A small outrunner motor needs a fixed base that joins its stator and bearings to a drone's frame, whose face is z = 0. Four M2 screws on a 9 mm circle come through the frame and reach 2 mm into the base. The stator has a 5.4 mm bore and a core from z = 4.4 to 7.4, with windings 1.1 mm beyond each end and three wires that must get out toward the frame. Two flanged bearings, 1.5 × 4 × 2 mm with 5 × 0.6 mm flanges, have their outer faces at z = 0.1 and 8.6; a 15.5 mm bell turns from z = 3.9 upward. The rotor pushes toward the frame with 1.7 N, and the torque reaches 10 mN·m. The windings run warm in open air, and 20,000 bases are needed a year.

Both bearings must share one axis, so the base is turned from 6061-T6 bar with tube and through bore cut in one chucking. The foot and the tapped holes are milled afterwards, and the piece is anodised.

The bore is 4.03 mm, which leaves room for retaining compound. One bearing's flange sits in a recess 0.7 mm deep at the frame's side. The other rests on the tube's end at z = 8, so the rotor's push goes straight into the metal. The bearings' middles are 6.5 mm apart.

A 6.4 mm shoulder stops the stator core at z = 4.4. Above it the tube measures 5.36 mm, which leaves a glue gap in the stator's bore and a wall of 0.66 mm.

The foot is a cross of four legs, 3.8 mm wide and 2.2 mm thick, with one M2 thread in each. The gaps between them let the wires out and air in. At 10 mN·m the four screws together resist only 10 / 4.5 = 2.2 N.

The part in OpenSCAD (millimetres):

```openscad
// Motor base.

$fn = 96;

mount_pcd = 9;  // standard micro motor mount: four M2 on 9
m2 = 2;
base_t = 2.2;
leg_w = 3.8;
leg_blend = 2.4;
shoulder_d = 6.4;
tube_d = 5.4;
tube_top = 8;
glue_gap = 0.04;
bearing_seat = 4.03;  // room for retaining compound
recess_d = 5.3;
recess_h = 0.7;
stator_z = 4.4;
edge = 0.15;
eps = 0.01;

tube = (tube_d - glue_gap) / 2;
bore = bearing_seat / 2;

// A body of revolution from its half section (radius, height).
module turned(profile) {
    rotate_extrude() polygon(profile);
}

module base_outline() {
    offset(r = -leg_blend) offset(delta = leg_blend)
        for (a = [0, 90])
            rotate(a) hull()
                for (x = [-1, 1])
                    translate([x * mount_pcd / 2, 0]) circle(d = leg_w);
}

difference() {
    union() {
        linear_extrude(base_t) base_outline();
        turned([
            [0, 0], [shoulder_d / 2, 0], [shoulder_d / 2, stator_z],
            [tube, stator_z], [tube, tube_top - edge],
            [tube - edge, tube_top], [0, tube_top]
        ]);
    }
    turned([
        [0, -eps], [recess_d / 2, -eps], [recess_d / 2, recess_h],
        [bore + edge, recess_h], [bore, recess_h + edge],
        [bore, tube_top - edge], [bore + edge, tube_top],
        [bore + edge, tube_top + eps], [0, tube_top + eps]
    ]);
    for (a = [0 : 90 : 270])
        rotate(a) translate([mount_pcd / 2, 0, -eps])
            cylinder(d = m2, h = base_t + 2 * eps);
}
```
